Main body of a pneumatic two-jaw gripper: 4–6.5 bar, dry halls, 1,200 yearly. Datum: centre line, z up from finger faces, mm.

- Jaws, 18 wide, 22 high, x 10.5–59.5 open, slide 10 inward. Three ribs a side at z 8.7/14.2/19.7: 3.75 high, 1.2 tips, 14.5° flanks, ground to the gauged slot of their anodised housing. Each jaw: 483 N, 135 below, or 2,000 N along z.
- Ø12.94 rod lifts 12.5; its 38x14 head reaches z 25.5.
- Oval piston, bore 50x38 R17, z 28.5–48.5; Ø19.6 hollow reaching z 42 when lowered.
- Cover: 54.3 tongue on z 48.5, ears z 55.15; M4 (±33,±9); Ø9.96 sleeves ±(33,19); air ±(24,17.5), seals ±(23.5,18); M3 plug in the housing (24,-16).
- Front: G1/8 (±24.5,z40), left feeds above the piston; M5 purge z 9; M5 plug (24,z29); Ø4 switches x ±3; M6 through-screws (±33,z30).
- Below: M5 screws (±33,±19), instead of the M6, whose holes they cross; 32x40x1.5 plate, M2.5 (±11,±15.5).
- Ends: M8 switches x ±45.5, tips z 22.7, over steel cams in the jaws, tops z 21.9; brackets on x ±40.5, M3 (y,z) (6.4,35.5), (6.4,42.5), (-6.4,39); dust cover M3 (±16.5,24).

Cylinder and guide share one block, so no joint lies between them. It is milled from 7075-T6, which is light and takes a hard coat for the sliding faces. A casting die would be spread over only 1,200 a year, and these faces would be machined anyway.

The jaw slot runs straight through, so it can be broached. Its flanks leave 0.005 mm and all other faces 0.15 mm, so the flanks alone carry. Chamfered ends let the jaws in.

The rod bearing is a Ø19 boss that rises to z = 42 inside the piston's hollow. It gives 16.2 mm of bore without adding height, with the seal groove between two lands. The boss also stops the lowered piston.

The piston seal sweeps past both ports. The left port therefore rises to the cover, and the right one drops to a cross drilling at z = 29, which cuts the bore at its floor. The magnetic switches' slots leave 1.9 mm to the bore. Each M8 switch stops on a ledge round a 6.6 mm window.

The part in CadQuery (millimetres):

```python
"""Housing."""

import cadquery as cq
from math import cos, pi, radians, tan

EDGE, LEAD, DRILL_POINT = 0.2, 0.3, 140
SEAL_RAMP = 30  # degrees, on the edges that a seal passes
G18 = 9.73  # G1/8 to ISO 228
TAP_DRILL = {1.6: 1.25, 2.5: 2.05, 3: 2.5, 4: 3.3, 5: 4.2, 6: 5.1, G18: 8.8}
LENGTH = 120
WIDTH = 50
BODY_L = 81
BASE_Z, SHOULDER_Z, STEP_Z, SEAM_Z = 1, 30.5, 48.5, 55
STEP_L = 54.5
BEVEL_X, BEVEL_Y, BASE_BEVEL = 10, 4.5, 4
EAR_GAP = 0.15  # the cover's ears stand clear, so that its screws draw the tongue and the seals home
TONGUE_H = SEAM_Z + EAR_GAP - STEP_Z
LABEL_L, LABEL_H, LABEL_T, LABEL_X, LABEL_Z = 44, 11.5, 0.2, -27, 12.5
LABEL_GAP = 0.1
MOUNT_X = 33
MOUNT_Y = 19
SEAT_D = 10
SEAT_DEPTH = 4
WELL_D, WELL_Z, WELL_HOLE_D = 9, 20.5, 5.3  # for DIN 912 M5 x 70 screws from the finger side; the wells end under the cross holes and their sleeve seats
CROSS_Z, CROSS_D, CROSS_BORE_D, CROSS_BORE_DEPTH = 30, 6.6, 11, 28  # for ISO 4762 M6 screws from the port face
COVER_SCREW_Y = 9
END_HOLE_Y, END_HOLE_Z = 16.5, 24
COVER_TAP, END_TAP, BRACKET_TAP, SHEET_TAP = (4, 9.2, 10.4), (3, 5, 6.5), (3, 6.8, 7.8), (2.5, 5.5, 6.8)
PORT_TAP = (G18, 7.4, 9.2)
JAW_W = 18
JAW_H = 22
RIB_H = 3.75
RIB_TIP = 1.2
RIB_FIRST = 8.7
RIB_MODULE, RIB_FLANK = 1.75, 14.5
RIB_PITCH = pi * RIB_MODULE
RIB_ZS = [RIB_FIRST + k * RIB_PITCH for k in range(3)]
FLANK_PLAY, GUIDE_GAP, GUIDE_LEAD = 0.005, 0.15, 0.4  # as anodised: the slot is cut over by the coat's growth
ROD_BORE = 13
ROD_LEAD = 0.5
SUMP_L, SUMP_W, SUMP_R, SUMP_Z = 41, 17, 3.5, 25.8  # the head sinks into the slot's floor when the jaws close
BORE_L, BORE_W, BORE_R, BORE_LEAD, FLOOR_Z = 50, 38, 17, 0.3, 28
BOSS_D, BOSS_Z = 19, 42  # the rod bears on a long land on each side of its seal, which takes the side force when one finger grips first
ROD_GROOVE_D = 16.4
ROD_GROOVE_W = 2.6
ROD_SEAL_Z = 35
PORT_X, PORT_Z, PORT_LEAD = 24.5, 40, 0.5
FEED_X, FEED_Y, GALLERY_Z, PURGE_Z = 24, 17.5, 29, 9
RISER_A_Y = -FEED_Y
RISER_B_Y = -16
RISER_D = 2.8
DROP_D = 4  # from the cover's right-hand air hole down to the gallery, wide enough for a deburring tool to reach the crossing
PASSAGE_X, PASSAGE_Y = 23.5, 18  # the seals lie midway between the cover seal and the tongue's sides
GALLERY_TAP, PURGE_TAP = (5, 7, WIDTH / 2 + PASSAGE_Y + 2.5), (5, 6.5, 8)
RISER_TAP = (3, 4, STEP_Z - GALLERY_Z)
PURGE_D, PURGE_DEPTH = 2.5, 17  # into the jaw slot
SLOT_X, SLOT_D, SLOT_DEPTH, SLOT_NECK, SLOT_END_Z, NECK_DEPTH = 3, 4.2, 4.1, 3.2, 14, 3
SLOT_Y, SLOT_L = SLOT_DEPTH - SLOT_D / 2 - WIDTH / 2, STEP_Z - SLOT_END_Z - 0.5
SENSOR_X = 45.5
SENSOR_HOLE_D = 8.8
SCALLOP_D = 12.5
SENSOR_WINDOW_D, SENSOR_GAP = 6.6, 0.8  # a switch is pushed home onto the ledge round this window, which sets its gap to the cam's nose
BRACKET_H = 16
BRACKET_Z = 39
BRACKET_SCREW_Y = 6.4
BRACKET_SCREW_Z = 3.5
BRACKET_HOLES = [(BRACKET_SCREW_Y, BRACKET_SCREW_Z), (BRACKET_SCREW_Y, -BRACKET_SCREW_Z), (-BRACKET_SCREW_Y, 0)]
SCALLOP_Z = BRACKET_Z + BRACKET_H / 2
POCKET_Z = 15
NOSE_TOP = 6.9
SENSOR_STOP_Z = POCKET_Z + NOSE_TOP + SENSOR_GAP
SHEET_L, SHEET_W, SHEET_T, SHEET_R, SHEET_GAP = 32, 40, 1.5, 4, 0.3
SHEET_SCREW_X = 11
SHEET_SCREW_Y = 15.5
SIDES = (1, -1)
MOUNTS = [(i * MOUNT_X, j * MOUNT_Y) for i, j in ((1, 1), (-1, 1), (-1, -1), (1, -1))]
SEATS = MOUNTS[::2]
COVER_SCREWS = [(i * MOUNT_X, i * j * COVER_SCREW_Y) for i in SIDES for j in SIDES]
SHEET_SCREWS = [(i * SHEET_SCREW_X, i * j * SHEET_SCREW_Y) for i in SIDES for j in SIDES]
SLOTS = [(i * SLOT_X, SLOT_Y) for i in SIDES]
SENSORS = [(i * SENSOR_X, 0) for i in SIDES]
RISER_A = (-FEED_X, RISER_A_Y)
RISER_B = (FEED_X, RISER_B_Y)
DROP_B = (PASSAGE_X, PASSAGE_Y)


def placed(tool, places):
    return cq.Workplane().newObject([tool.moved(place) for place in places])


def from_above(tool, points, z):
    return placed(tool, [cq.Location((x, y, z)) for x, y in points])


def from_below(tool, points, z):
    return placed(tool, [cq.Location((x, y, z), (1, 0, 0), 180) for x, y in points])


def on_flank(tool, points, side=-1):
    """Places (x, z) on the port face, or with side 1 on the rear face."""
    return placed(tool, [cq.Location((x, side * WIDTH / 2, z), (1, 0, 0), -90 * side) for x, z in points])


def on_ends(tool, points, x):
    """Places (y, z) on the two faces at x and -x."""
    return placed(tool, [cq.Location((i * x, y, z), (0, 1, 0), 90 * i) for i in SIDES for y, z in points])


def turned(*profile):
    """A hole's solid, down from the origin, from its (radius, depth) points."""
    points = [(0, 0)] + [(r, -depth) for r, depth in profile]
    return cq.Workplane("XZ").polyline(points).close().revolve(360, (0, 0, 0), (0, 1, 0)).val()


def mouth(d, lead):
    return [(d / 2 + lead, 0), (d / 2, lead)] if lead else [(d / 2, 0)]


def bore(d, depth, lead=0):
    """A flat-bottomed hole, with a 45 degree lead-in."""
    return turned(*mouth(d, lead), (d / 2, depth), (0, depth))


def ramp_length(lead):
    return lead / tan(radians(SEAL_RAMP))


def point_length(d):
    return d / 2 / tan(radians(DRILL_POINT / 2))


def drill(d, depth):
    """A hole that ends in the drill's point."""
    return turned((d / 2, 0), (d / 2, depth), (0, depth + point_length(d)))


def tap(size, length, depth, lead=LEAD):
    d = TAP_DRILL[size]
    return turned(
        *mouth(size, lead), (size / 2, length), (d / 2, length), (d / 2, depth), (0, depth + point_length(d))
    )


def rounded(length, width, radius):
    return cq.Sketch().rect(length, width).vertices().fillet(radius)


def oval(grow=0):
    """Length, width and corner radius of an outline parallel to the cylinder bore."""
    return BORE_L + 2 * grow, BORE_W + 2 * grow, BORE_R + grow


def plan_outline():
    """The guide section from above, counter-clockwise."""
    x, y = LENGTH / 2, WIDTH / 2
    right = [(x - BEVEL_X, -y), (x, BEVEL_Y - y), (x, y - BEVEL_Y), (x - BEVEL_X, y)]
    return right + [(-u, -v) for u, v in right]


def guide_outline(play=0, gap=0):
    """The jaw's section (y, z), counter-clockwise; with play at the flanks and a gap elsewhere, the housing's slot."""
    root, tip = JAW_W / 2 + gap, JAW_W / 2 + RIB_H + gap
    at_tip = RIB_TIP / 2 - gap * tan(radians(RIB_FLANK)) + play / cos(radians(RIB_FLANK))
    at_root = at_tip + RIB_H * tan(radians(RIB_FLANK))
    ribs = [p for z in RIB_ZS for p in ((root, z - at_root), (tip, z - at_tip), (tip, z + at_tip), (root, z + at_root))]
    half = [(root, 0), *ribs, (root, JAW_H + gap)]
    return half + [(-y, z) for y, z in reversed(half)]


def is_sharp(edge):
    """All edges but the hollow corners and the blunt uprights below the shoulder."""
    c = edge.Center()
    hollow = abs(c.y) < 1 and abs(c.x) < SENSOR_X and c.z < SEAM_Z - 1
    blunt = BASE_Z + 1 < c.z < SHOULDER_Z - 1
    return not (hollow or blunt)


def is_guide_end(edge):
    """The jaw slot's outline on both end faces."""
    c = edge.Center()
    return abs(c.x) > LENGTH / 2 - 0.01 and abs(c.y) < JAW_W / 2 + RIB_H + 1 and c.z < JAW_H + 1


upper = cq.Workplane(origin=(0, 0, SHOULDER_Z)).box(BODY_L, WIDTH, SEAM_Z - SHOULDER_Z, centered=(True, True, False))
tongue = cq.Workplane(origin=(0, 0, STEP_Z)).box(STEP_L, WIDTH, TONGUE_H, centered=(True, True, False))
housing = (
    cq.Workplane(origin=(0, 0, BASE_Z))
    .polyline(plan_outline())
    .close()
    .extrude(SHOULDER_Z - BASE_Z)
    .union(upper)
    .cut(tongue)
)
housing = housing.edges().filter(is_sharp).chamfer(EDGE)

base_bevels = (
    cq.Workplane("YZ")
    .pushPoints([(i * WIDTH / 2, BASE_Z) for i in SIDES])
    .polygon(4, 2 * BASE_BEVEL)
    .extrude(LENGTH, both=True)
)
guide = cq.Workplane("YZ").polyline(guide_outline(FLANK_PLAY, GUIDE_GAP)).close().extrude(LENGTH, both=True)
housing = housing.cut(base_bevels).cut(guide)
housing = housing.edges().filter(is_guide_end).chamfer(GUIDE_LEAD)

# Finger side
sump = cq.Workplane(origin=(0, 0, JAW_H)).placeSketch(rounded(SUMP_L, SUMP_W, SUMP_R)).extrude(SUMP_Z - JAW_H)
sheet = (
    cq.Workplane(origin=(0, 0, BASE_Z))
    .placeSketch(rounded(SHEET_L + 2 * SHEET_GAP, SHEET_W + 2 * SHEET_GAP, SHEET_R))
    .extrude(SHEET_T)
)
housing = (
    housing.cut(sump)
    .cut(sheet)
    .cut(from_below(tap(*SHEET_TAP), SHEET_SCREWS, BASE_Z + SHEET_T))
    .cut(from_below(bore(WELL_D, WELL_Z - BASE_Z, EDGE), MOUNTS, BASE_Z))
    .cut(from_below(bore(WELL_HOLE_D, SEAM_Z), MOUNTS, BASE_Z))
)

# Oval cylinder with the rod's boss and seal groove
cylinder = cq.Workplane(origin=(0, 0, FLOOR_Z)).placeSketch(rounded(*oval())).extrude(STEP_Z - FLOOR_Z)
ramp = (
    cq.Workplane(origin=(0, 0, STEP_Z))
    .placeSketch(rounded(*oval(BORE_LEAD)))
    .extrude(-ramp_length(BORE_LEAD), taper=SEAL_RAMP)
)
boss = cq.Workplane(origin=(0, 0, FLOOR_Z)).circle(BOSS_D / 2).extrude(BOSS_Z - FLOOR_Z)
boss_top = cq.selectors.BoxSelector((-BOSS_D, -BOSS_D, BOSS_Z - EDGE), (BOSS_D, BOSS_D, BOSS_Z + EDGE))
rod_groove = cq.Workplane(origin=(0, 0, ROD_SEAL_Z)).cylinder(ROD_GROOVE_W, ROD_GROOVE_D / 2)
housing = (
    housing.cut(cylinder)
    .cut(ramp)
    .union(boss)
    .cut(from_below(bore(ROD_BORE, BOSS_Z - SUMP_Z, ROD_LEAD), [(0, 0)], SUMP_Z))
    .edges(boss_top)
    .chamfer(LEAD)
    .cut(rod_groove)
)

# Under the cover
housing = (
    housing.cut(from_above(bore(SEAT_D, SEAT_DEPTH, LEAD), SEATS, SEAM_Z))
    .cut(from_above(tap(*COVER_TAP), COVER_SCREWS, SEAM_Z))
    .cut(from_above(drill(RISER_D, STEP_Z - PORT_Z), [RISER_A], STEP_Z))
    .cut(from_above(drill(DROP_D, STEP_Z - GALLERY_Z), [DROP_B], STEP_Z))
    .cut(from_above(tap(*RISER_TAP), [RISER_B], STEP_Z))
)

# Port face: A on the left opens, B on the right closes by way of the gallery along the cylinder's floor
CROSSES = [(i * MOUNT_X, CROSS_Z) for i in SIDES]
housing = (
    housing.cut(on_flank(tap(*PORT_TAP, lead=PORT_LEAD), [(i * PORT_X, PORT_Z) for i in SIDES]))
    .cut(on_flank(tap(*GALLERY_TAP, lead=EDGE), [(FEED_X, GALLERY_Z)]))
    .cut(on_flank(tap(*PURGE_TAP, lead=EDGE), [(0, PURGE_Z)]))
    .cut(on_flank(bore(PURGE_D, PURGE_DEPTH), [(0, PURGE_Z)]))
    .cut(on_flank(bore(CROSS_BORE_D, CROSS_BORE_DEPTH, EDGE), CROSSES))
    .cut(on_flank(bore(CROSS_D, WIDTH), CROSSES))
    .cut(on_flank(bore(SEAT_D, SEAT_DEPTH, LEAD), CROSSES, side=1))
    .cut(from_above(drill(SLOT_D, SLOT_L), SLOTS, STEP_Z))
)

# The necks that open both C-slots to the port face, with their chamfered lips
neck_plane = cq.Plane((0, -WIDTH / 2, (SLOT_END_Z + SEAM_Z) / 2), (0, 0, 1), (0, 1, 0))
for width, depth, taper in ((SLOT_NECK, NECK_DEPTH, 0), (SLOT_NECK + 2 * EDGE, EDGE, 45)):
    necks = (
        cq.Workplane(neck_plane)
        .pushPoints([(0, x) for x, _ in SLOTS])
        .slot2D(SEAM_Z - SLOT_END_Z + width, width)
        .extrude(depth, taper=taper)
    )
    housing = housing.cut(necks)

label = (
    cq.Workplane("XZ", origin=(LABEL_X, -WIDTH / 2, LABEL_Z))
    .slot2D(LABEL_L + 2 * LABEL_GAP, LABEL_H + 2 * LABEL_GAP)
    .extrude(-LABEL_T)
)
housing = housing.cut(label)

# Ends: the switches' holes and scallops, threads for brackets and dust cover
housing = (
    housing.cut(from_above(bore(SENSOR_HOLE_D, SHOULDER_Z - SENSOR_STOP_Z), SENSORS, SHOULDER_Z))
    .cut(from_above(bore(SENSOR_WINDOW_D, SHOULDER_Z - JAW_H), SENSORS, SHOULDER_Z))
    .cut(from_above(bore(SCALLOP_D, SEAM_Z - SCALLOP_Z), SENSORS, SEAM_Z))
    .cut(on_ends(tap(*BRACKET_TAP), [(y, BRACKET_Z + z) for y, z in BRACKET_HOLES], BODY_L / 2))
    .cut(on_ends(tap(*END_TAP), [(i * END_HOLE_Y, END_HOLE_Z) for i in SIDES], LENGTH / 2))
)

result = housing
```
